This part joins the rear castors of a cable-reel trolley to the cage above them. Datum: its middle, x across the trolley, y toward the handle.
- Below: two swivel castors centred at x = ±152, y = 0. Their flat top plates are 85 (x) by 100 (y) and 3 mm thick, with four M8 bolts at 60 (x) by 80 (y).
- Above: two 20 x 20 mm cage posts centred at x = ±150, y = -4, each with an M5 thread up its axis. The castor plates cover these places from below and must lie flat.
- Also above: a 20 mm rail across, at y = -4, held by M5 screws that come down through it at x = ±80.
- Load: the trolley, 44 kg with its carriage, tipped back on this pair, 220 N a castor, with the wheel 38 mm off its swivel axis.
- Wet streets and wash-down.
- 30 a year.

Posts and castors nearly line up, so the part is hardly bent: 220 N × 38 mm is 8.4 N m, a few MPa in a plate this wide. The threads set the thickness. In 10 mm of 6061 aluminium an M8 x 12 bolt, less the 3 mm castor plate, holds over 9 mm, more than its own diameter. No nuts are then needed on top, where the cage stands.

A flat plate of 396 x 112 mm covers both castor plates with a few millimetres round them. It is cut by laser, with corners of 10 mm radius, and drilled in a jig; nothing needs bending or welding.

The eight M8 and two M5 holes are tapped right through. The two post holes are 5.5 mm and countersunk from below to 11.4 mm, because a raised screw head would hold the castor plate off its seat.

The part in CadQuery (millimetres):

```python
"""Rear base."""

import cadquery as cq

SIDES = (-1, 1)
CLEAR = {2: 2.2, 3: 3.4, 4: 4.5, 5: 5.5, 6: 6.6, 8: 9, 10: 11}  # ISO 273 medium
BAR = 20
CAGE_W = 320
CAGE_L = 480
CASTOR_BOLTS = (80, 60)
CASTOR_X, CASTOR_YS = 152, (46, 474)
BASE_W, BASE_L, BASE_T = 396, 112, 10
POST_X, POST_YS = (CAGE_W - BAR) / 2, (BAR / 2, CAGE_L - BAR / 2)
FOOT_SCREW_X = 80


def countersunk(plate, points, screw):
    """For ISO 10642."""
    underside = cq.Workplane(cq.Plane(origin=(0, 0, 0), xDir=(-1, 0, 0), normal=(0, 0, -1)))
    sink = round(2.24 * screw + 0.2, 1)
    return plate.copyWorkplane(underside).pushPoints(points).cskHole(CLEAR[screw], sink, 90)


def base_blank():
    return cq.Workplane("XY").box(BASE_W, BASE_L, BASE_T, centered=(True, True, False)).edges("|Z").fillet(10)


def make_rear_base():
    y = POST_YS[1] - CASTOR_YS[1]
    castor_bolts = [
        (s * CASTOR_X + u * CASTOR_BOLTS[1] / 2, v * CASTOR_BOLTS[0] / 2) for s in SIDES for u in SIDES for v in SIDES
    ]
    plate = (
        base_blank()
        .faces(">Z")
        .workplane(origin=(0, 0, BASE_T))
        .pushPoints(castor_bolts)
        .hole(8)
        .faces(">Z")
        .workplane(origin=(0, 0, BASE_T))
        .pushPoints([(s * FOOT_SCREW_X, y) for s in SIDES])
        .hole(5)
    )
    return countersunk(plate, [(s * POST_X, y) for s in SIDES], 5)


result = make_rear_base()
```
